This is the sliding rod of a toggle clamp: a link drives its tail, and a screwed-in nose presses on the work. Measure from the axis of the link's pin, forwards.

- Guide: 6.45 mm bore, 14.1 mm long. Its rear end comes to 3.15 mm ahead of the pin, its front end to 33.75 mm.
- Link: 2 mm thick, eye radius 3.15 mm. It must also keep the rod from turning.
- Pin: a rivet with a 3.4 mm journal, 3.9 mm long from head to shoulder, then a 2.9 mm tail for 1.5 mm of metal. Its heads are 4.5 mm wide.
- When retracted, a fixed 2 mm plate in the link's plane comes to 2.2 mm behind the pin at the rod's underside, and to 4.2 mm on the axis.
- Nose: M4 x 0.7, 12 mm of full thread; a 7 mm lock nut bears on the end and must stay clear of the guide.
- 450 N, push or pull.
- 200,000 a year.

Quarter-inch bright bar measures 6.35 mm and runs in the 6.45 mm bore as drawn, so the outside needs no turning. Free-cutting steel suits the drilling, tapping and slitting.

The rod is 40 mm long, 3 mm of it behind the pin. The nose is then 37 mm ahead of the pin, and 3.25 mm clear of the guide when retracted. A 2.4 mm slot, 7 mm deep, takes the link and holds the rod from turning; it also lets the tail pass over the fixed plate.

Two flats, 5.4 mm apart, seat the rivet's head and rolled tail and leave cheeks of 1.5 mm. They end 2.5 mm ahead of the pin, so they never enter the guide. One cheek is drilled 3.5 mm for the journal, the other 3.0 mm for the tail. The nose is drilled 15 mm deep and threaded for 13 mm, which gives 12 mm of full thread plus the tap's lead. Nickel plating, 5 µm thick, leaves the sliding fit free.

The part in CadQuery (millimetres):

```python
"""Plunger. z = 0 is the nose; the slotted tail points to -z."""

import cadquery as cq

PIVOT_HOLE, TAIL_HOLE, PLAY, CHAMFER = 3.5, 3.0, 0.1, 0.3  # the holes take the rivets' journals and tails
BORE = 6.45
PLUNGER_D, PLUNGER_L, TAIL = round(BORE - PLAY, 2), 40.0, 3.0  # 1/4 inch bright bar
SLOT_W, SLOT_L = 2.4, 7.0  # the slot takes the link, and passes over the fixed plate when retracted
FLATS_L = 5.5  # the seats under the rivet's head and roll
THREAD = 4.0
THREAD_L, TAP_DRILL, DRILL_L = 13.0, 3.3, 15.0  # 12 of full thread and the tap's lead
LEVER_T = 1.5
FLATS = SLOT_W + 2 * LEVER_T
CHEEKS = [(-1, PIVOT_HOLE), (1, TAIL_HOLE)]  # a fork's left cheek takes the rivet's journal, its right one the tail
LOW = (True, True, False)

tail_end = cq.Workplane("XY", origin=(0, 0, -PLUNGER_L))

plunger = tail_end.circle(PLUNGER_D / 2).extrude(PLUNGER_L).edges("%CIRCLE").chamfer(CHAMFER)

# blind M4 thread
thread = (
    cq.Workplane("XZ")
    .polyline([
        (0, 0),
        (0, -DRILL_L - 0.3 * TAP_DRILL),
        (TAP_DRILL / 2, -DRILL_L),
        (TAP_DRILL / 2, -THREAD_L),
        (THREAD / 2, -THREAD_L),
        (THREAD / 2, 0),
    ])
    .close()
    .revolve(360, (0, 0, 0), (0, 1, 0))
)
slot = tail_end.box(SLOT_W, 2 * PLUNGER_D, SLOT_L, centered=LOW, combine=False)
plunger = plunger.cut(thread).cut(slot)

for hand, hole in CHEEKS:
    flat = tail_end.center(hand * (FLATS + PLUNGER_D) / 2, 0).box(
        PLUNGER_D, PLUNGER_D, FLATS_L, centered=LOW, combine=False
    )
    rivet_hole = (
        cq.Workplane("YZ", origin=(0, 0, TAIL - PLUNGER_L))
        .circle(hole / 2)
        .extrude(hand * FLATS)
    )
    plunger = plunger.cut(flat).cut(rivet_hole)

result = plunger
```
